A stunt scooter's handlebar tube is wider inside than the fork shaft it fits over. Please design the sleeve between them. It has two jobs: pass the clamp's grip to the shaft, and push the headset's preload down.

Heights are from the flat ring on which the sleeve stands. The shaft is 25.4 mm thick and ends at 67 mm. The handlebar's bore is 28.6 to 28.75 mm, and an outside clamp squeezes it from 0 to 70 mm. A cap, 28 mm across with a 25.2 mm pilot 1.5 mm long, presses on the sleeve's top with up to 2.5 kN. The cap must never land on the shaft, and needs at least 1 mm of travel to take up play. Steering torque reaches about 46 N m. Quantity: 20,000 a year.

The sleeve must close easily on the shaft yet stand up to end load. I turn it from 6061-T6 tube, 28.5 mm outside and 25.5 mm inside, which slides on both neighbours by hand.

A 3 mm slit runs its full length. Closing the bore by 0.1 mm takes up only about 0.3 mm of that slit, so the clamp's force goes into grip and doesn't shut the gap.

Length is 70 mm, the clamp's full height. That puts the top 3 mm above the shaft; the cap's pilot uses 1.5 mm and leaves 1.5 mm to draw up. Under 2.5 kN the 1.5 mm wall has about 20 MPa (2,500 N / 123 mm²), and the narrower end faces about 34. The edges are broken by 0.3 mm, so the handlebar slides on without catching.

CAD program (CadQuery, mm):

```python
"""Shim."""

import cadquery as cq

CUP_D = 46
STEERER_D = 25.4
SLEEVE_BORE = STEERER_D + 0.1
SHIM_D = 28.5
SHIM_L = 70
SHIM_EDGE = 0.3
SLIT = 3

sleeve = (
    cq.Workplane("XY")
    .circle(SHIM_D / 2)
    .circle(SLEEVE_BORE / 2)
    .extrude(SHIM_L)
    .edges("%CIRCLE")
    .chamfer(SHIM_EDGE)
)

slit = cq.Workplane("XY").box(CUP_D, SLIT, SHIM_L, centered=(False, True, False))

result = sleeve.cut(slit)
```
